Make the end piece that lets a robot's wrist be unscrewed from its forearm.

- **Datum:** the wrist housing's face, z toward the forearm.
- **Housing:** 78 mm across, with a neck of 75 mm, 4 mm long, behind its face, and a 40 mm opening for wires. Eight M3 x 12 screws come through it on a 50 mm circle from 22.5° and reach 5 mm in. A 3 mm dowel at 25 mm on 0° must stay in the collar.
- **Tube:** 70 mm outside, 64 mm inside, ending at z = 3. It is to be bonded, with a 6 mm cross pin at z = 18 on 0°, held by the collar.
- **Load:** 54 N m of bending when the wrist's brake slips.
- **Surroundings:** hosed down, IP66. The screwed face must seal.
- **Number:** 200 a year.

Housing and tube differ by only 8 mm in diameter, so the collar goes inside the tube and its rim fills the step. It is turned from thick tube of aluminium 6061-T6.

The spigot is 63.7 mm across, leaving 0.15 mm all round for glue, and 27 mm long. At 54 N m the glue sees 0.6 MPa. The spigot is bored out to a 3 mm wall, in which a 5.98 mm hole grips the pin.

A 7 mm floor carries the eight M3 threads. Bending pulls the most loaded screw with 4 × 54 / (8 × 0.05) = 540 N. The floor's 38 mm bore passes the wires, and a tight hole keeps the dowel.

A skirt of 75.1 mm bore reaches 3.8 mm over the housing's neck, which centres the joint and covers the seam. The O-ring groove, 59.5 mm in mean diameter, lies outside the screws, so water can't reach their holes.

The model, in OpenSCAD:

```openscad
// Wrist collar.

$fn = 96;
eps = 0.01;

LEAD = 0.5;
SLIDE = 0.1;
TUBE_BOND = 0.3;    // on diameter: glue room on tubes as drawn
DOWEL_GRIP = 0.02;  // on diameter: how far a tight dowel's hole is reamed under size

// Wrist: joints 4 to 6
r = 39;    // outer radius
neck = 4;  // seat of the band
dowel = 3;
port_screw_m = 3;
port_screw_count = 8;
port_screw_pcd = 50;
port_screw_start = 22.5;  // first angle

BAND_T = 1.5;
FORE_TUBE_D = 70;
TUBE_WALL = 3;
WRIST_COLLAR_H = 30;
WRIST_COLLAR_RIM = 3;
WRIST_COLLAR_FLOOR = 7;
WRIST_COLLAR_BORE = 38;
COLLAR_SEAL_WIDTH = 2;  // the groove of the O-ring
COLLAR_SEAL_DEPTH = 1.15;
WRIST_SEAL_D = 59.5;
LINK_PIN_D = 6;
LINK_PIN_Z = 18;

function toward(a, b, size) = a + size * (b - a) / norm(b - a);

// Half section of a round piece through corners [diameter, z]. A third number chamfers that corner.
module half_section(corners) {
    n = len(corners);
    p = [for (c = corners) [c[0] / 2, c[1]]];
    polygon([
        for (i = [0 : n - 1])
            each len(corners[i]) == 3
                ? [toward(p[i], p[(i + n - 1) % n], corners[i][2]),
                   toward(p[i], p[(i + 1) % n], corners[i][2])]
                : [p[i]]
    ]);
}

module floor_hole(d) {
    translate([port_screw_pcd / 2, 0, -eps])
        cylinder(d = d, h = WRIST_COLLAR_FLOOR + 2 * eps);
}

module collar_groove(d) {
    translate([0, 0, -eps])
        linear_extrude(COLLAR_SEAL_DEPTH + eps)
            difference() {
                circle(d = d + COLLAR_SEAL_WIDTH, $fn = 192);
                circle(d = d - COLLAR_SEAL_WIDTH, $fn = 192);
            }
}

// The hole of the link's cross pin, tight in the collar
module pin_hole() {
    translate([FORE_TUBE_D / 2 - 8, 0, LINK_PIN_Z])
        rotate([0, 90, 0])
            cylinder(d = LINK_PIN_D - DOWEL_GRIP, h = 23);
}

module wrist_collar_section() {
    rim = 2 * r;
    skirt = 2 * (r - BAND_T) + SLIDE;
    spigot = FORE_TUBE_D - 2 * TUBE_WALL - TUBE_BOND;
    half_section([
        [WRIST_COLLAR_BORE, 0, LEAD],
        [skirt, 0],
        [skirt, 0.2 - neck, 0.3],
        [rim, 0.2 - neck],
        [rim, WRIST_COLLAR_RIM, 2],
        [spigot, WRIST_COLLAR_RIM],
        [spigot, WRIST_COLLAR_H, LEAD],
        [spigot - 6, WRIST_COLLAR_H, LEAD],
        [spigot - 6, WRIST_COLLAR_FLOOR],
        [WRIST_COLLAR_BORE, WRIST_COLLAR_FLOOR, LEAD]
    ]);
}

difference() {
    rotate_extrude($fn = 192) wrist_collar_section();
    for (k = [0 : port_screw_count - 1])
        rotate([0, 0, port_screw_start + 360 * k / port_screw_count])
            floor_hole(port_screw_m);
    floor_hole(dowel - DOWEL_GRIP);
    collar_groove(WRIST_SEAL_D);
    pin_hole();
}
```
